Output piece of a 4.5 mm linear servo: a turning cam moves it, and a wire hooks into it.

Datum: cam axis, z = 0 on the floor of the cam's recess; x along the stroke.
- Acetal cam: recess 1 mm deep. A follower of 1.2 mm radius has its centre at 5 + 2.4 cos θ from the axis, a path 10 mm across in every direction. It must push both ways.
- Hub on the axis: 2.6 mm diameter. Travel ±2.4 mm.
- Fixed cover from z = 1.2: a 2.5 mm slot from x = 1.4 outward, open above; a 2.5 mm groove from x = -1.4 to -8.9, its roof at z = 1.8.
- Wire: 0.8 mm steel, square hook 1.7 long, pushed in from above on the slot's centre line; the wire lies at z = 1.85.
- Load 1 N each way, about 5 N if blocked mid-stroke.
- 0 to 40 °C, damp at times; greased.
- 10,000 a year.

The hub stands in the middle of the travel, so the slider is a ring round it. The opening ends 4 mm from the centre and clears the hub by 0.24 mm at both ends of the stroke. The arms are 1 mm thick and 1 mm wide in the middle, and narrow to 0.83 toward the noses.

A nose of 1.2 mm radius at each end follows the recess. Over the noses the part is 12.25 mm long, against 10 + 2 x 1.2 = 12.4 for the cam. The 0.15 mm of play costs a little lost motion, but keeps two mouldings from wedging in the cold. Glass-filled PBT hardly swells in damp, which protects that play.

Each nose carries a block 2.4 mm wide, one for the slot and one for the groove, so the part is guided right where it is pushed and can't skew far. The front block is 1.8 mm high, enough for the 1.7 mm hook. Its 0.8 mm hole leaves 0.66 mm of plastic before and behind it, and 0.8 beside it. A core pin that thin would be fragile, so the hole is drilled.

The model, in build123d:

```python
"""Slider. A ring round the hub, in the cam's recess, with a nose toward each side of it and a guide block on each nose."""

import math
from build123d import *

SEAM = 5.9
PLATE_T = 2.4
TIP_CHAMFER = 0.1
CAM_PLAY = 0.15
GUIDE_PLAY = 0.1
CAM_MEAN_R, CAM_DEPTH = 6.2, 1
DISC_TOP = 2.2
AXIAL_PLAY = 0.1
SLOT_W, LEDGE_H = 2.5, 0.65
NOSE_R = (SLOT_W - GUIDE_PLAY) / 2
SLIDER_T, SLIDER_HALF_W, SLIDER_ARM_W, BLOCK_BACK, HUB_ROOM_R = 1, 3.5, 1, 4, 1.5
SLIDER_TIP = CAM_MEAN_R - CAM_PLAY / 2
NOSE_X = SLIDER_TIP - NOSE_R
GROOVE_DEPTH = 0.6
SLIDER_Z = SEAM + DISC_TOP - CAM_DEPTH + AXIAL_PLAY / 2
BLOCK_H = SEAM + PLATE_T + LEDGE_H - SLIDER_Z
REAR_BLOCK_H = SEAM + PLATE_T + GROOVE_DEPTH - AXIAL_PLAY - SLIDER_Z
HOOK_D, HOOK_X = 0.8, (BLOCK_BACK + SLIDER_TIP) / 2


def polar(r, degrees):
    return r * math.cos(math.radians(degrees)), r * math.sin(math.radians(degrees))


def panel(x0, x1, y0, y1, r=0):
    """A rectangle between two corners."""
    with BuildSketch() as sketch:
        with Locations(((x0 + x1) / 2, (y0 + y1) / 2)):
            RectangleRounded(x1 - x0, y1 - y0, r) if r else Rectangle(x1 - x0, y1 - y0)
    return sketch.sketch


def lozenge(middle_r, end_r, end_x):
    """The hull of a large circle at the origin and a smaller one on each side of it."""
    flank = math.degrees(math.acos((middle_r - end_r) / end_x))
    (waist_x, waist_y), (nose_x, nose_y) = polar(middle_r, flank), polar(end_r, flank)
    with BuildSketch() as hull:
        with BuildLine():
            ThreePointArc((-waist_x, waist_y), (0, middle_r), (waist_x, waist_y))
            Line((waist_x, waist_y), (end_x + nose_x, nose_y))
            ThreePointArc((end_x + nose_x, nose_y), (end_x + end_r, 0), (end_x + nose_x, -nose_y))
            Line((end_x + nose_x, -nose_y), (waist_x, -waist_y))
            ThreePointArc((waist_x, -waist_y), (0, -middle_r), (-waist_x, -waist_y))
            Line((-waist_x, -waist_y), (-end_x - nose_x, -nose_y))
            ThreePointArc((-end_x - nose_x, -nose_y), (-end_x - end_r, 0), (-end_x - nose_x, nose_y))
            Line((-end_x - nose_x, nose_y), (-waist_x, waist_y))
        make_face()
    return hull.sketch


drilled = True

with BuildSketch() as block:
    with Locations((NOSE_X, 0)):
        Circle(NOSE_R)
    Rectangle(2 * NOSE_X, 2 * NOSE_R, mode=Mode.SUBTRACT)
    add(panel(BLOCK_BACK, NOSE_X, -NOSE_R, NOSE_R))
with BuildPart() as slider:
    with BuildSketch():
        add(lozenge(SLIDER_HALF_W, NOSE_R, NOSE_X))
        add(lozenge(SLIDER_HALF_W - SLIDER_ARM_W, HUB_ROOM_R, BLOCK_BACK - HUB_ROOM_R), mode=Mode.SUBTRACT)
    extrude(amount=SLIDER_T)
    for turn, height in ((180, REAR_BLOCK_H), (0, BLOCK_H)):
        with BuildSketch():
            add(block.sketch, rotation=turn)
        extrude(amount=height)
        chamfer(slider.edges().group_by(Axis.Z)[-1], TIP_CHAMFER)
    if drilled:
        with Locations((HOOK_X, 0, BLOCK_H)):
            CounterSinkHole(HOOK_D / 2, HOOK_D / 2 + TIP_CHAMFER, counter_sink_angle=90)

result = slider.part
```
